Outer cover of a 2U rack recorder, 20,000 a year, for indoor racks at 0 to 40 °C.
- Datum: front face, underside, middle; x right seen from the front, y back, z up. Body 442 x 325 x 87; a front panel covers the first 12 mm.
- It closes top, sides and rear over a chassis with outer walls at x ±219.65 and y 323.8, and goes on from behind.
- M3 threads in the chassis: sides at y 29.5 and 256, z 7.4; rear at x 0, z 10.5 and x ±210, z 6.5. Flat heads, 5.5 wide, 0.85 high.
- Rack ears lie flat on the sides: M4 at y 17 and 42, z 9.5 and 77.5.
- Rear, as x, z: 70 mm fans at ±39.25, 43.5, blowing out 17 l/s together; inlet flange 34 x 25.5 at -173, 22; socket window 64 x 19 at 171, 17; 1.8 lamp lens at 210, 17.4.
- Fan blades turn 8 inside the rear face; no 12 mm finger may reach them.

One folded blank can close top, sides and rear, so no seam crosses the top. I stamp it from 1.2 mm galvanised steel, fold it at a 1 mm inside radius and paint it. The sides' inner faces stand at 219.8, 0.15 clear of the chassis, so it slides on from behind.

The ears cover the front side screws, so no head may stand proud. The countersinks are 6.0 wide for a 5.5 head, which sinks it 0.25 under the face.

Each fan blows through two ring slots, 5.0 and 5.3 wide, crossed by three 3 mm ribs. A 12 mm finger can't enter, and the two grilles still leave about 3,270 mm² open: 17 l/s passes at 5.2 m/s. The inlet's opening is 34.6 x 26.1, 0.3 clear all round. Ear holes are 5 mm for M4 screws, and the lens gets a 1.85 mm hole with room for glue.

CAD program (FreeCAD, mm):

```python
"""Cover."""

import math

import FreeCAD as App
import Part
from FreeCAD import Vector

W, D, H = 442, 325, 87
MID = H / 2
T, R = 1.2, 1  # sheet and inside bend radius
RO = R + T
LIP, SEAM = 12, 0.2  # the front panel wraps the corner by LIP
SKIN_X = W / 2 - T  # inner faces of the cover's sides and the front panel's lips
WALL_Y = D - T
EAR_HOLES = [(y, MID + k * 34) for y in (17, 42) for k in (-1, 1)]  # M4, for EIA-310 2U rack ears; their screws may reach 4 past the cover's face
SIDE_SCREWS = [(y, 7.4) for y in (29.5, 256)]
REAR_SCREWS = [(-210, 6.5), (0, 10.5), (210, 6.5)]
FLAT_HEAD, FLAT_HEAD_T, SUNK = 5.5, 0.85, 0.25  # the cover's screws lie SUNK under its face
FAN_XS, GRILLE, SPOKE = (-39.25, 39.25), [(19.5, 24.5), (28.5, 33.8)], 3
FAN = 70
INLET = (-173, 22)
INLET_FACE = (34, 25.5)
BACKUP = (171, 17)
BACKUP_CUT = (64, 19)
BACKUP_LAMP = (210, 17.4)
GLUE_GAP = 0.05
LENS_D = 1.8

X, Y = Vector(1, 0, 0), Vector(0, 1, 0)


def rear(x, z):
    """A point on the rear face."""
    return Vector(x, D, z)


def window(x, z, size, radius=0.6):
    width, height = size
    box = Part.makeBox(width, T, height, Vector(x - width / 2, WALL_Y, z - height / 2))
    corners = [e for e in box.Edges if abs(e.tangentAt(e.FirstParameter).y) > 0.9]
    return box.makeFillet(radius, corners)


def bent_sheet(along, start, end):
    """The section of the top sheet from start, with a square bend and its leg at end."""

    def point(s, z):
        return along * s + Vector(0, 0, z)

    def bend_middle(radius):
        k = radius * math.sqrt(0.5)
        return point(end - RO + k, H - RO + k)

    outer = [point(start, H), point(end - RO, H)]
    leg = [point(end, H - RO), point(end, 0), point(end - T, 0), point(end - T, H - RO)]
    inner = [point(end - RO, H - T), point(start, H - T)]
    edges = [
        Part.LineSegment(outer[0], outer[1]).toShape(),
        Part.Arc(outer[1], bend_middle(RO), leg[0]).toShape(),
        Part.LineSegment(leg[0], leg[1]).toShape(),
        Part.LineSegment(leg[1], leg[2]).toShape(),
        Part.LineSegment(leg[2], leg[3]).toShape(),
        Part.Arc(leg[3], bend_middle(R), inner[0]).toShape(),
        Part.LineSegment(inner[0], inner[1]).toShape(),
        Part.LineSegment(inner[1], outer[0]).toShape(),
    ]
    return Part.Face(Part.Wire(edges))


def countersinks(body, inward, points):
    d = FLAT_HEAD + 2 * SUNK
    hole_r = d / 2 - FLAT_HEAD_T
    for p in points:
        head = Part.makeCone(d / 2, hole_r, FLAT_HEAD_T, p, inward)
        body = body.cut(head.fuse(Part.makeCylinder(hole_r, T, p, inward)))
    return body


ys = (LIP + SEAM, D - RO)

# top and rear wall
half = W / 2 - RO
cover = bent_sheet(Y, ys[0], D).translated(X * -half).extrude(X * (2 * half))
wall_x = SKIN_X - SEAM
cover = cover.fuse(Part.makeBox(2 * wall_x, T, H - RO - 1, Vector(-wall_x, WALL_Y, 0)))

# sides
side = bent_sheet(X, 0, W / 2).translated(Y * ys[0]).extrude(Y * (ys[1] - ys[0]))
side = side.fuse(
    Part.makeBox(T, RO, H - RO - 1, Vector(SKIN_X, ys[1], 0))
)  # closes the rear corner
for y, z in EAR_HOLES:
    side = side.cut(Part.makeCylinder(5 / 2, T, Vector(W / 2, y, z), -X))
side = countersinks(side, -X, [Vector(W / 2, y, z) for y, z in SIDE_SCREWS])
cover = cover.fuse(side).fuse(side.mirror(Vector(0, 0, 0), X))

# rear openings
cover = countersinks(cover, -Y, [rear(x, z) for x, z in REAR_SCREWS])
for x in FAN_XS:
    centre = rear(x, MID)
    spoke = Part.makeBox(FAN / 2, 4 * T, SPOKE, Vector(x, D - 2 * T, MID - SPOKE / 2))
    spokes = [spoke.rotated(centre, -Y, angle) for angle in (90, 210, 330)]
    for inner, outer in GRILLE:
        ring = Part.makeCylinder(outer, T, centre, -Y).cut(
            Part.makeCylinder(inner, T, centre, -Y)
        )
        for s in spokes:
            ring = ring.cut(s)
        cover = cover.cut(ring)
cover = cover.cut(window(*INLET, [s + 0.6 for s in INLET_FACE], 1))
cover = cover.cut(window(*BACKUP, BACKUP_CUT))
cover = cover.cut(Part.makeCylinder((LENS_D + GLUE_GAP) / 2, T, rear(*BACKUP_LAMP), -Y))

result = cover.removeSplitter()
Part.show(result)
```
